- Steadies a cylindrical water instrument on the axis of its guard tube, and slides out with it when a crew lifts it from above.
- The instrument's case is 76 mm in diameter. The part must grip it at any height, without marking it or turning on it.
- The tube's bore is 166 mm, of polyethylene.
- Water must flow past.
- Worst load: the 10 kg instrument lying on its side, about 100 N, on one guide.
- Always under salt water, with some growth. Taken off with hand tools at service.
- Yearly need: 240.

A slit collar grips the case, and three fingers reach toward the tube. Acetal suits both neighbours: it slides on polyethylene, does not scratch the case and does not corrode.

The outline is flat, so it is routed from 15 mm sheet; one M6 clearance hole is then drilled across the slit. A laser is ruled out: acetal this thick catches fire easily under it and gives off formaldehyde. The ring is 76 mm inside and 10 mm thick. A 4 mm slit between two ears gives the bolt room to close it.

The fingers end at a radius of 81 mm, 2 mm short of the bore, so the guide still slides when the tube is a little oval. They are 20 mm wide, with open water between them. If 100 N pushes a tip sideways, 33 mm from the ring, the root sees 3,300 / (15 × 20² / 6) = 3.3 MPa.

The part in FreeCAD (millimetres):

```python
"""Guide clamp."""

import FreeCAD as App
import Part
from FreeCAD import Vector

PROBE_D = 76
GUIDE_T = 15
GUIDE_R = 81
GUIDE_EAR_W = 30
GUIDE_BOLT_X = -55
CLEAR = {3: 3.4, 4: 4.5, 5: 5.5, 6: 6.6, 8: 9, 10: 11, 12: 13.5, 16: 17.5}


def make_finger(angle):
    x = GUIDE_R - 10
    outline = Part.Wire([
        Part.makeLine(Vector(0, -10, 0), Vector(x, -10, 0)),
        Part.Arc(Vector(x, -10, 0), Vector(GUIDE_R, 0, 0), Vector(x, 10, 0)).toShape(),
        Part.makeLine(Vector(x, 10, 0), Vector(0, 10, 0)),
        Part.makeLine(Vector(0, 10, 0), Vector(0, -10, 0)),
    ])
    finger = Part.Face(outline).extrude(Vector(0, 0, GUIDE_T))
    finger.rotate(Vector(0, 0, 0), Vector(0, 0, 1), angle)
    return finger


def make_guide_clamp():  # a slit collar with three fingers that steady the instrument in its tube
    collar = Part.makeCylinder(PROBE_D / 2 + 10, GUIDE_T)
    fingers = [make_finger(a) for a in (-115, 0, 115)]

    ear_x = GUIDE_BOLT_X + 5 - 15
    ear = Part.makeBox(30, GUIDE_EAR_W, GUIDE_T, Vector(ear_x, -GUIDE_EAR_W / 2, 0))
    corners = [
        e for e in ear.Edges
        if abs(e.CenterOfMass.x - ear_x) < 1e-6 and abs(e.CenterOfMass.z - GUIDE_T / 2) < 1e-6
    ]
    ear = ear.makeFillet(2, corners)

    clamp = collar.multiFuse(fingers + [ear]).removeSplitter()

    # the bore's seam lies in the slit
    bore = Part.makeCylinder(PROBE_D / 2, GUIDE_T + 2, Vector(0, 0, -1))
    bore.rotate(Vector(0, 0, 0), Vector(0, 0, 1), 180)
    slit = Part.makeBox(GUIDE_R, 4, GUIDE_T + 2, Vector(-GUIDE_R, -2, -1))
    bolt = Part.makeCylinder(
        CLEAR[6] / 2,
        GUIDE_EAR_W + 2,
        Vector(GUIDE_BOLT_X, -GUIDE_EAR_W / 2 - 1, GUIDE_T / 2),
        Vector(0, 1, 0),
    )
    return clamp.cut(bore).cut(slit).cut(bolt).removeSplitter()


result = make_guide_clamp()
Part.show(result)
```
